A delta robot's driven arm: it swings on a reducer and moves two rods at its other end. From the reducer's axis, the elbow's cross pin, 18 mm thick and pressed in, lies 350 mm out and is gripped over 36 mm.

The reducer's output face is 63 mm across, with a 31.5 mm recess, seven M6 threads and one 6 mm pin hole, equally spaced on a 50 circle. The pin hole points to the elbow. The arm must carry the pin for it, whose shank is 4 mm. A 6 mm pin, 55 mm out, locks the arm to the frame for zeroing. A vacuum hose runs along it on two posts with M4 screws.

Peak torque is 135 Nm, and uneven rods twist the arm with up to 10 Nm. Keep it light, since it reverses at every pick. 90 a year.

Low weight and stiffness in twist pull against each other here. An I-section with 4 mm flanges and a 3 mm web bears the bending easily: near the hub 108 Nm gives about 11 MPa. But as an open section it would twist some 3° under 10 Nm. Slanted 4 mm ribs between the flanges, nine pockets on each side, tie it into a truss and stop most of that.

I mill it from 6061 plate, from both sides, and powder coat it, with both hub faces, the spigot and all holes masked: the spigot has only 0.02 mm of play in its recess, and a coat is some 0.07 mm thick. The pocket corners have 4.5 mm radii for the cutter. The outline tapers from 72 mm at the hub to 40 at the elbow, as the bending does.

A spigot 4 mm high centres the arm in the reducer's recess, and the pressed pin sets its angle. Behind that pin a 5 mm hole lets a punch drive it out. The elbow bore grips over the full 36 mm thickness.

CAD program (build123d, mm):

```python
"""Upper arm."""

import math
from build123d import *

X, Y, Z = Vector(1, 0, 0), Vector(0, 1, 0), Vector(0, 0, 1)
UP, DOWN = (Align.CENTER, Align.CENTER, Align.MIN), (Align.CENTER, Align.CENTER, Align.MAX)
BOTH = (-1, 1)
CLEAR = {3: 3.4, 4: 4.5, 5: 5.5, 6: 6.6, 8: 9, 10: 11, 12: 13.5, 16: 17.5}
LEAD_IN = 0.5


def at(point, z=Z, x=None):
    """The place at a point whose own Z, and X if given, lie that way."""
    z = Vector(z)
    return Location(Plane(Vector(point), x_dir=x or (Y if abs(z.normalized().X) > 0.99 else X - z * (z.X / z.length ** 2)), z_dir=z))


def facing(way, points):
    return [at(p, way) for p in points]


def grid(xs, ys, z=0):
    return [(x, y, z) for x in xs for y in ys]


def around(diameter, count, z=0, start=0):
    turns = [math.radians(start + 360 * k / count) for k in range(count)]
    return [(diameter / 2 * math.cos(a), diameter / 2 * math.sin(a), z) for a in turns]


def spaced(first, last, count):
    return [first + (last - first) * k / (count - 1) for k in range(count)]


def boss(spots, diameter, height):
    with Locations(*spots):
        Cylinder(diameter / 2, height, align=UP)


def drill(spots, diameter, depth, lead_in=0):
    """Holes that go in at each spot, against its Z."""
    with Locations(*spots):
        Cylinder(diameter / 2, depth, align=DOWN, mode=Mode.SUBTRACT)
        if lead_in:
            Cone(diameter / 2, diameter / 2 + lead_in, lead_in, align=DOWN, mode=Mode.SUBTRACT)


UPPER_ARM = 350
ARM_T, ARM_HUB, ARM_TIP, ARM_WEB, ARM_FLANGE, ARM_RIB, ARM_POCKETS, ARM_SPIGOT = 36, 72, 40, 3, 4, 4, 9, 4
ARM_NODES = spaced(60, UPPER_ARM - 18, ARM_POCKETS + 2)  # where the slanted ribs meet the flanges; they keep the arm from twisting
ZERO_PIN, ZERO_AT = 6, 55  # a pin through arm and bracket holds the arm level while its encoder is zeroed
HOSE_POSTS = ARM_NODES[1:8:6]
RED_RECESS = 31.5
RED_OUT_PCD = 50
RED_PIN, *RED_BOLTS = around(RED_OUT_PCD, 8)
DIAMOND_SHANK = 4
DIAMOND_SEAT = 8
PUNCH_WAY = 5
ELBOW_PIN_D = 18

lean = math.asin((ARM_HUB - ARM_TIP) / 2 / UPPER_ARM)
flank = [(x + d / 2 * math.sin(lean), d / 2 * math.cos(lean)) for x, d in ((0, ARM_HUB), (UPPER_ARM, ARM_TIP))]
nodes = [(x, (-1) ** k * (ARM_HUB / 2 - x * math.tan(lean) - ARM_FLANGE + ARM_RIB / 2)) for k, x in enumerate(ARM_NODES)]
with BuildPart() as arm:
    with BuildSketch():
        Circle(ARM_HUB / 2)
        with Locations((UPPER_ARM, 0)):
            Circle(ARM_TIP / 2)
        Polygon(*[(x, -y) for x, y in flank], *flank[::-1], align=None)
    extrude(amount=ARM_T / 2, both=True)
    for k in range(ARM_POCKETS):
        with BuildSketch(mode=Mode.PRIVATE) as pocket:
            Polygon(*nodes[k:k + 3][::(-1) ** (k + 1)], align=None)
            offset(amount=-ARM_RIB / 2, kind=Kind.INTERSECTION)
            fillet(pocket.vertices(), 4.5)
        for side in BOTH:
            extrude(Pos(0, 0, side * ARM_WEB / 2) * pocket.sketch, ARM_T, dir=Z * side, mode=Mode.SUBTRACT)
    boss([(0, 0, 0)], RED_RECESS - 0.02, ARM_T / 2 + ARM_SPIGOT)
    drill([(0, 0, ARM_T)], 20, 2 * ARM_T)
    drill([(x, y, ARM_T / 2) for x, y, _ in RED_BOLTS], CLEAR[6], ARM_T)
    drill([(*RED_PIN[:2], ARM_T / 2)], DIAMOND_SHANK, DIAMOND_SEAT)
    drill(facing(-Z, [(*RED_PIN[:2], -ARM_T / 2)]), PUNCH_WAY, ARM_T - DIAMOND_SEAT)
    drill([(ZERO_AT, 0, ARM_T / 2)], ZERO_PIN, ARM_T)
    drill(grid(HOSE_POSTS, (0,), ARM_WEB / 2), CLEAR[4], ARM_WEB)
    drill([(UPPER_ARM, 0, ARM_T / 2)], ELBOW_PIN_D, ARM_T, LEAD_IN)

result = arm.part
```
